Three live copper bars at 480 V are stacked front to back and clamped by seven earthed M8 bolts, 114.3 mm apart, and this piece holds the front bar off the steel clamp. Measured forward from that bar's front face, the clamp, 44 wide and 740 mm long, presses at 18 mm through an insulating sheet of 84 x 768 x 1.5 mm, and cover pieces of the neighbouring breaker spaces rest on this part at 13 mm; the bar is 64 mm wide and breaker jaws need 15 mm free at each edge. At every bolt a 22 mm spigot from the insulator behind stands 5.6 mm out of the bar's 23 mm hole, round a loose 12 mm sleeve that ends 0.5 mm short of the sheet; a short circuit pushes with 2.9 kN a bolt, live and earthed metal need 25.4 mm between them over surfaces, and 2,000 are made a year.

This piece is a strut and a barrier at once. Glass-filled polyester (BMC), compression moulded, insulates and bears the load, and one mould gives ribs, bosses and sockets together.

Two ribs, 4 mm wide and 14 mm either side of the middle, run from bar to sheet. They leave 16 mm of each bar edge free. At each bolt a 30 mm boss has a 22.4 mm socket, 6 mm deep, that swallows the spigot. If the boss alone took the 2.9 kN, its ring of about 300 mm2 would see 10 MPa.

Across the ribs lies a web 84 mm wide and 4 mm thick, its front at 13 mm, where the covers rest. It makes the surface path at the sides 9 + 26 + 4 + 26 + 7 = 72 mm. At the ends the web stands out 15 mm, which gives 50; the sheet, on which the clamp stops 14 mm short, adds 15. Ribs and bosses draft by 1 degree away from the web, where the mould parts.

The bolts set the height of ribs and bosses. From the edge of the bar's hole the surface path runs between spigot and socket and along the sleeve to the bolt. At a height of 18 mm, where the clamp presses now, that is 7.5 mm inward and 17.5 mm forward, 25.0 mm in all, and up to 1.5 less when bar, sleeve and bolt lie to one side: too little for the 25.4 mm. Ribs and bosses therefore stand 20 mm high. The sleeve's designer is asked to make it 2 mm longer, and the clamp's to set clamp and sheet 2 mm further forward, where the bolts still reach 2 mm past their nuts. That gives 27.0 mm, and 25.5 with all the play taken up.

The part in CadQuery (millimetres):

```python
"""Front insulator."""

import cadquery as cq

DRAFT = 1
POLE = 38.1
BUS_Z = 810
FACE = 107  # front of cover pieces and breakers, counted from the mounting pan like BAR_BACK and STACK_TOP
FILLER_WALL = 3
BAR_T = 6
BAR_PITCH = 31.5
BAR_BACK = 22
BAR_BACKS = [BAR_BACK + k * BAR_PITCH for k in range(3)]
STACK_L, RIB_L, RIB_X, RIB_W, FIN_W, FIN_T = 798, 768, 14, 4, 84, 4
BOSS, SPIGOT, NEST, SLEEVE, PLAY = 30, 22, 6, 12, 0.4
BOLTS = 7
BOLT_PITCH = 3 * POLE
BOLT_ZS = [BUS_Z + (k - BOLTS // 2) * BOLT_PITCH for k in range(BOLTS)]
STACK_TOP = 111  # 20 in front of the bar: keeps 25.4 over surfaces from its holes to the earthed bolts
FRONT_WEB = FACE - FILLER_WALL - BAR_BACKS[2] - BAR_T  # the cover pieces lie on it; counted from the bar's front face


def bolt_spots(d, z=0):
    return cq.Workplane("XY", origin=(0, 0, z)).pushPoints([(0, b - BUS_Z) for b in BOLT_ZS]).circle(d / 2)


def ribbed(low, web, high):
    """Two ribs and a boss at each bolt, drafted both ways from the web."""
    ribs = cq.Workplane("XY")
    for end in (low, high):
        rails = (
            cq.Workplane("XY", origin=(0, 0, web))
            .pushPoints([(-RIB_X, 0), (RIB_X, 0)])
            .rect(RIB_W, RIB_L)
            .extrude(end - web, taper=DRAFT)
        )
        ribs = ribs.add(rails.union(bolt_spots(BOSS, web).extrude(end - web, taper=DRAFT)))
    return ribs.combine()


def web_plate(width, top):
    return (
        cq.Workplane("XY", origin=(0, 0, top - FIN_T))
        .rect(width, STACK_L)
        .extrude(FIN_T, taper=DRAFT)
    )


high = STACK_TOP - BAR_BACKS[2] - BAR_T

result = (
    web_plate(FIN_W, FRONT_WEB)
    .union(ribbed(0, FRONT_WEB - FIN_T, high))
    .cut(bolt_spots(SPIGOT + PLAY).extrude(NEST, taper=DRAFT))
    .cut(bolt_spots(SLEEVE + 1).extrude(high + BAR_T + NEST, taper=DRAFT / 2))
)
```
